A printed plastic tee is bonded to the end of a 25 × 1 mm aluminium tube on a small quadcopter. A cross pin must keep the two from turning if the bond lets go, and must keep a bolt's pull off the plastic.

- Hole: 4.5 mm, straight through tee and tube.
- Seats: 31 mm apart, in recesses 2.5 mm deep. One recess is 6.4 mm round, the other a hexagon for an M2.5 nut.
- Bolt: M2.5 × 35 cap screw through the middle, tightened to about 1 kN.
- Twist between tee and tube: 1.45 N m.
- It is pushed in by hand from the round recess.

The bolt's 1 kN should run from head to nut through metal, so I make a tube that fills the hole from seat to seat: 31 mm long under a 6 mm flange, 1 mm thick. The flange sets its depth, and the bolt's head bears on it. A 35 mm bolt then has 3 mm left for its nut.

It is turned from 6061 aluminium, 4.45 mm outside for a hand fit in the 4.5 mm hole and 2.6 mm inside for the bolt. A 0.3 mm chamfer helps it through the tube's two walls. The chamfered end is its smallest section, 6.3 mm², and carries 160 MPa, against a yield of about 275 MPa.

The twist puts 1,450/25 = 58 N on each tube wall, or 6 MPa of shear in the sleeve.

The part in CadQuery (millimetres):

```python
"""Crush sleeve. Goes through tee and tube; z = 0 is the underside of its flange"""

import cadquery as cq

SLEEVE_D = 4.45
SLEEVE_BORE = 2.6
SLEEVE_FLANGE_D = 6
SLEEVE_FLANGE = 1
TEE_W = 36
SOCKET_CBORE_H = 2.5
SLEEVE_L = TEE_W - 2 * SOCKET_CBORE_H

r, bore, flange, c = SLEEVE_D / 2, SLEEVE_BORE / 2, SLEEVE_FLANGE_D / 2, 0.3
sleeve = (
    cq.Workplane("XZ")
    .polyline(
        [
            (bore, -SLEEVE_L),
            (r - c, -SLEEVE_L),
            (r, c - SLEEVE_L),
            (r, 0),
            (flange, 0),
            (flange, SLEEVE_FLANGE),
            (bore, SLEEVE_FLANGE),
        ]
    )
    .close()
    .revolve(360, (0, 0, 0), (0, 1, 0))
)

result = sleeve
```
